A box of sterile pipette tips needs a lid that one thumb can open. Measure from the box's centre, at the base's rim: x right, y back, z up.

- Base rim: 123 x 86 mm outside, 6 mm corners, 1.2 mm wall. The seam must be covered against dust where possible.
- Contents: tips reach z 17.6 within 105 x 69 mm; their table, 112 x 75 mm, reaches z 13.3. The user must see them.
- Hinge: 2.3 mm pins at y 46.8, z 0, in facing pairs centred on x ±30. Their ends are 8.4 mm apart, on cheeks 12.4 mm apart that can each spring 0.6 mm.
- Opening: 180°, to lie on the bench at z -32.
- Clasp: the base's ledge, at x 2.7 to 4.9, is 1.1 mm out and 1 mm deep. Its hook, at x -3.8, has a barb 0.5 mm off the front face at z 1.1.
- The thumb gives 20 N at most; the shut lid must lift the full 113 g box.
- Ethanol wiping, -20 to 80 °C.
- Make 500,000 a year.

Lying flat on the bench when open sets the height at 32 mm, the same as the hinge's. That leaves 13.2 mm over the tips.

Tinted clear PP, injection moulded with 1.2 mm walls, lets the tips be seen and withstands ethanol. The gate sits in a shallow dimple on top, where its pip ends flush with the top.

Each hinge eye is 12 mm wide. Its bore is three slots: the end ones open downward to let the pins in, the middle one upward, and its floor catches 0.6 mm of each pin. Both mould halves reach in, so no slide is needed.

A hook at x 3.8 catches the base's ledge by 0.6 mm on a 45° face, and a ledge at x -3.8 meets the base's hook. The thumb tab turns up by 20° and reaches 4.2 mm out, past both. I estimate 7.5 N to open it, or 18 N if the thumb also presses inward; both are to be tested.

A band 0.9 mm thick laps the seam by 1 mm, with gaps at clasp and hinges.

The model, in CadQuery:

```python
"""Lid."""

import math

import cadquery as cq

WALL = 1.2
BOX = BOX_L, BOX_W, BOX_R = 123, 86, 6
HALF_H, EDGE_R, DRAFT = 32, 1.6, 1
PLAY = 0.2  # between mouldings
SHUT_OFF = 5  # draft where the mould's steel shuts on steel
BAND_WALL, BAND_PLAY, BAND_H, BAND_LAP, BAND_GAP = 0.9, 0.4, 3, 1, 43
PANEL, PANEL_AT, PANEL_DEPTH = (41, 16, 4), (29, -22), 0.2
DIMPLE_D, DIMPLE_DEPTH, PIP_D = 5, 0.2, 1.6
CLASP_T = 1
TAB_L = 7.5
TAB_R = 1
TAB_PLAY = 0.15
LID_TAB_T, LID_TAB_OUT, LID_TAB_TILT = 1.5, 4.5, 20  # turned up, so that a thumb gets under it past hook and ledge
LEDGE_L, LEDGE_OUT = 9.5, 1.1
HOOK_X, HOOK_W, HOOK_OUT, HOOK_H, HOOK_ROOT_H, HOOK_EDGE_R = 3.8, 2.2, 2.6, 2.5, 2.8, 0.7
HOOK_PLAY, HOOK_CATCH, BARB_LAND, BARB_W, WINDOW_W = 0.15, 0.6, 0.3, 1.2, 1
HINGE_X = 30
HINGE_OUT = 3.8
LUG_R = 2.4
CHEEK_W = 1.5
PIN_D, PIN_CATCH, EYE_W, SADDLE_W = 2.3, 0.6, 12, 1.2
FRONT, HINGE_Y = -BOX_W / 2, BOX_W / 2 + HINGE_OUT
HOOK_Y, BARB_Z = FRONT - LEDGE_OUT - HOOK_PLAY, -CLASP_T - PLAY / 2


def grown(outline, by):
    """Length, width and corner radius of an outline that is larger all round."""
    length, width, radius = outline
    return length + 2 * by, width + 2 * by, radius + by


def rounded(length, width, radius):
    """A rectangle with rounded corners."""
    return cq.Sketch().rect(length, width).vertices().fillet(radius)


def box_form(height, inset=0):
    """One half of the box as a solid, standing on the seam; with an inset, the room in it."""
    return (
        cq.Workplane("XY")
        .placeSketch(rounded(*grown(BOX, -inset)))
        .extrude(height - inset, taper=DRAFT)
        .faces(">Z")
        .edges()
        .fillet(EDGE_R - inset)
    )


def hook_window():
    """The opening through which the mould forms the barb's holding face."""
    return cq.Workplane("XY", origin=(HOOK_X, HOOK_Y, BARB_Z)).box(
        BARB_W, WINDOW_W, 2 * HOOK_H, centered=(True, False, False)
    )


def box_half(height, tab_t, tab_out, tab_tilt=0):
    """What base and lid share. Barb and ledge bear on each other at 45°, and the front walls twist to let them pass."""
    ledge_end, barb = HOOK_W / 2 - HOOK_X, HOOK_PLAY + HOOK_CATCH
    hook = (
        cq.Workplane("XZ", origin=(HOOK_X, FRONT + WALL, (HOOK_ROOT_H - HOOK_H) / 2))
        .slot2D(HOOK_ROOT_H + HOOK_H, HOOK_W, 90)
        .extrude(WALL + HOOK_OUT)
        .faces("<Y")
        .edges()
        .fillet(HOOK_EDGE_R)
    )
    hook = hook.cut(
        cq.Workplane("XY", origin=(HOOK_X, HOOK_Y, -HALF_H)).box(
            TAB_L, BOX_W, HALF_H, centered=(True, False, False)
        )
    )
    tab = (  # thumb tab
        cq.Workplane("XY", origin=(TAB_L / 2, (TAB_R - tab_out) / 2, 0))
        .placeSketch(rounded(TAB_L, tab_out + TAB_R, TAB_R))
        .extrude(tab_t)
        .rotate((0, 0, 0), (1, 0, 0), -tab_tilt)
        .translate((TAB_PLAY, FRONT, 0))
        .intersect(cq.Workplane("XY").box(BOX_L, 2 * BOX_W, HALF_H, centered=(True, True, False)))
    )
    ledge = (
        cq.Workplane("XY")
        .polyline([
            (ledge_end - LEDGE_L, FRONT + WALL),
            (ledge_end - LEDGE_L, FRONT),
            (ledge_end - HOOK_W, FRONT - LEDGE_OUT),
            (ledge_end, FRONT - LEDGE_OUT),
            (ledge_end, FRONT + WALL),
        ])
        .close()
        .extrude(CLASP_T)
        .faces(">Z")
        .edges()
        .sort(lambda e: e.Center().y)[:2]
        .chamfer(HOOK_CATCH)
    )
    barb_form = (  # barb: lead-in, land and holding face
        cq.Workplane("YZ", origin=(HOOK_X, 0, 0))
        .polyline([
            (HOOK_Y, PLAY - HOOK_H),
            (HOOK_Y + barb, BARB_Z - BARB_LAND),
            (HOOK_Y + barb, BARB_Z),
            (HOOK_Y, BARB_Z + barb),
        ])
        .close()
        .extrude(BARB_W / 2, both=True)
    )
    return (
        box_form(height)
        .union(hook)
        .union(tab)
        .union(ledge)
        .cut(box_form(height, WALL))
        .cut(hook_window())
        .union(barb_form)
    )


def lug_outline(root):
    """Side view of a hinge lug, from its root on the back wall round the axis."""
    wall_y = (BOX_W - WALL) / 2
    return (
        cq.Workplane("YZ", origin=(HINGE_X, 0, 0))
        .moveTo(wall_y, 0)
        .lineTo(HINGE_Y - LUG_R, 0)
        .threePointArc((HINGE_Y + LUG_R, 0), (HINGE_Y, LUG_R))
        .lineTo(wall_y, root)
        .close()
    )


def eye_slots(up):
    """An eye's bore is three slots in a row: the middle one is open upward, the two at its ends downward."""
    half, lean = EYE_W / 2 - SADDLE_W, EYE_W * math.tan(math.radians(SHUT_OFF))
    slots = (
        cq.Workplane("YZ", origin=(HINGE_X, HINGE_Y, LUG_R / 2 if up else -LUG_R / 2))
        .slot2D(LUG_R + PIN_D + PLAY, PIN_D + PLAY, 90)
        .extrude(EYE_W / 2, both=True)
    )
    middle = (  # the slots meet on leaning faces
        cq.Workplane("XZ", origin=(HINGE_X, HINGE_Y, -PIN_D / 2))
        .polyline([(lean - half, -EYE_W), (half - lean, -EYE_W), (half + lean, EYE_W), (-half - lean, EYE_W)])
        .close()
        .extrude(LUG_R, both=True)
    )
    slots = slots.intersect(middle) if up else slots.cut(middle)
    return slots.mirror("YZ", union=True)


# dust band over the seam
lid = (
    cq.Workplane("XY", origin=(0, 0, -BAND_LAP))
    .placeSketch(rounded(*grown(BOX, BAND_PLAY + BAND_WALL)))
    .extrude(BAND_H)
    .faces(">Z")
    .edges()
    .fillet(BAND_WALL)
)
lid = lid.cut(cq.Workplane("XY").placeSketch(rounded(*grown(BOX, BAND_PLAY))).extrude(-BAND_LAP))
lid = lid.cut(box_form(HALF_H, WALL))
# it is open at the clasp, and where the cheeks spring
lid = lid.cut(cq.Workplane("XY", origin=(0, FRONT, 0)).box(BAND_GAP, BOX_R, HALF_H))
lid = lid.cut(
    cq.Workplane("XY")
    .pushPoints([(-HINGE_X, -FRONT), (HINGE_X, -FRONT)])
    .box(EYE_W + 2 * (PLAY + CHEEK_W + PIN_CATCH), BOX_R, HALF_H)
)
lid = lid.union(box_half(HALF_H, LID_TAB_T, LID_TAB_OUT, LID_TAB_TILT))
# hinge eyes
lid = lid.union(lug_outline(LUG_R).extrude(EYE_W / 2, both=True).mirror("YZ", union=True))
lid = lid.cut(eye_slots(up=True)).cut(eye_slots(up=False))
# label panel
lid = lid.cut(
    cq.Workplane("XY", origin=(*PANEL_AT, HALF_H)).placeSketch(rounded(*PANEL)).extrude(-PANEL_DEPTH)
)
# dimple round the gate's pip
lid = lid.cut(
    cq.Workplane("XY", origin=(0, 0, HALF_H)).circle(DIMPLE_D / 2).circle(PIP_D / 2).extrude(-DIMPLE_DEPTH)
)

result = lid
```
